The robot vacuum's nose rests on a trailing caster, and this is the piece that swivels. Heights are from the floor, distances from the swivel axis, and the robot drives forward.

The chassis has a round socket, 36.3 mm across at its narrowest, open at z 10 and roofed at z 24. Through the roof comes a 4 mm headed steel stem, knurled at its lower end, that must be fixed in your part; it reaches 4.5 mm below the roof. The roller is a barrel, 18 mm across and 16 mm long, on a 3 mm grooved steel pin 28 mm long, 6 mm behind the axis at z 9.

Door strips up to 8 mm high hit the caster from the front, and it has to climb them. If someone steps on the robot, about 320 N goes straight through roller and swivel. Hair and damp are normal. Build rate: 50,000 a year.

Door strips shape the front. An 18 mm roller would butt against an 8 mm edge, so a skid ahead of it rises at 39°, from 3.5 mm above the floor at the roller's front to nearly 15 mm at the rim. The strip lifts the caster before it meets the roller.

A foot's 320 N presses the roller's pin into two inner walls, 2.3 mm thick at its height: 160 / (3 × 2.3) = 23 MPa, which nylon takes. The chassis bears on a raised hub, 9 mm across, at nearly 7 MPa on average if the hub takes the whole foot. As the robot drives, only that hub rubs on the socket's roof. The rest of the top stays 1.5 mm lower, and two pads on it 0.3 mm, so friction acts on a small radius.

A foot's load acts 6 mm behind the axis, 1.5 mm outside the hub's edge, so it levers on the stem and bends the body's own roof over the roller. A roof of 2.1 mm would see about 0.75 × 320 / 2.1² = 54 MPa, and damp nylon yields near 45. So the roof is 3.1 mm thick: 0.75 × 320 / 3.1² = 25 MPa, even if the hub takes the whole load.

The pads relieve the stem. One stands on top of each inner wall, 2.5 mm wide, from 2 to 10 mm behind the axis and up to z 23.7. When a foot tips the caster far enough, they meet the socket's roof and take load straight from the walls, at no more than 160 / (2.5 × 8) = 8 MPa on average; otherwise they stay clear.

Nylon also slides well and is tough. The body is injection moulded, hollowed above the skid and beside the roller to keep its walls even, with a slide for the pin's holes. Pin and stem are pressed into bores of 2.96 and 3.9 mm. The roller has 0.7 mm on each side at the opening.

The model, in FreeCAD:

```python
"""Caster body."""

import math
import FreeCAD as App
import Part
from FreeCAD import Vector

DRAFT = 0.6
CASTER_RADIUS = 17.5
CASTER_ROOF = 24
CASTER_TRAIL = 6
CASTER_WHEEL_D = 18
CASTER_BORE = 2.96
STEM_D = 4
CASTER_SOLE = 3.5


def prism(x0, x1, y0, y1, start, end, draft=DRAFT):
    """The oblong at start, extruded to end and narrowing by the draft."""
    inset = abs(end - start) * math.tan(math.radians(draft))
    low, high = (0, inset) if end > start else (inset, 0)
    # a wedge tapers along y, so it is stood up afterwards
    wedge = Part.makeWedge(
        x0 + low, min(start, end), -y1 + low, -y1 + high, x0 + high,
        x1 - low, max(start, end), -y0 - low, -y0 - high, x1 - high)
    return wedge.rotated(Vector(0, 0, 0), Vector(1, 0, 0), 90)


def pocket(d, x0, x1, y0, y1, start, end, draft=DRAFT):
    """The part of a disc within an oblong, extruded from start to end and narrowing by the draft."""
    inset = abs(end - start) * math.tan(math.radians(draft))
    low, high = (0, inset) if end > start else (inset, 0)
    cone = Part.makeCone(d / 2 - low, d / 2 - high, abs(end - start), Vector(0, 0, min(start, end)))
    if x1 > 0:  # keeps the seam out of the curved wall
        cone = cone.rotated(Vector(0, 0, 0), Vector(0, 0, 1), 180)
    return cone.common(prism(x0, x1, y0, y1, start, end, draft))


def caster_nose(by=0):
    """The space under the sloping skid ahead of the roller, to be cut away; by raises its upper face."""
    heel, reach = CASTER_TRAIL - CASTER_WHEEL_D / 2, CASTER_RADIUS + 2
    points = [(heel + 2, CASTER_SOLE - 1.6 + by), (-reach, CASTER_SOLE + (reach + heel) * 0.8 + by), (-reach, 0), (heel + 2, 0)]
    outline = Part.makePolygon([Vector(x, -20, z) for x, z in points + points[:1]])
    return Part.Face(outline).extrude(Vector(0, 40, 0))


axle, top = (CASTER_TRAIL, CASTER_WHEEL_D / 2), CASTER_ROOF - 1.5  # leaves 3.1 over the roller, to bear a foot
well = CASTER_TRAIL - 9.8

part = Part.makeCone(CASTER_RADIUS - 5, CASTER_RADIUS - 0.25, 9 - CASTER_SOLE, Vector(0, 0, CASTER_SOLE))
part = part.multiFuse([
    Part.makeCone(CASTER_RADIUS - 0.25, CASTER_RADIUS, top - 9, Vector(0, 0, 9)),
    Part.makeCone(4.6, 4.5, CASTER_ROOF - top, Vector(0, 0, top)),
]).removeSplitter()
part = part.rotated(Vector(0, 0, 0), Vector(0, 0, 1), 180)  # the seam goes to the nose

part = part.cut(caster_nose())
part = part.cut(pocket(2 * CASTER_RADIUS - 3.6, well, 20, -8.7, 8.7, CASTER_SOLE, CASTER_ROOF - 4.6, draft=1))
for y0, y1 in ((-20, -10.8), (10.8, 20)):
    part = part.cut(pocket(2 * CASTER_RADIUS - 5.5, well, 20, y0, y1, CASTER_SOLE, CASTER_ROOF - 4.6, draft=1.5))
part = part.cut(pocket(2 * CASTER_RADIUS - 4, -20, well - 1.8, -20, 20, top, CASTER_SOLE, draft=1).cut(caster_nose(2.8)))

# pads over the inner walls, which meet the socket's roof when a foot tips the caster
pads = [prism(2, 10, y0, y1, top - 0.5, CASTER_ROOF - 0.3) for y0, y1 in ((-11.05, -8.55), (8.55, 11.05))]
part = part.multiFuse(pads).removeSplitter()

part = part.cut(Part.makeCylinder(CASTER_BORE / 2, 40, Vector(axle[0], -20, axle[1]), Vector(0, 1, 0)))
part = part.cut(Part.makeCylinder((STEM_D - 0.1) / 2, 5, Vector(0, 0, CASTER_ROOF - 5)))

result = part.removeSplitter()
Part.show(result)
```
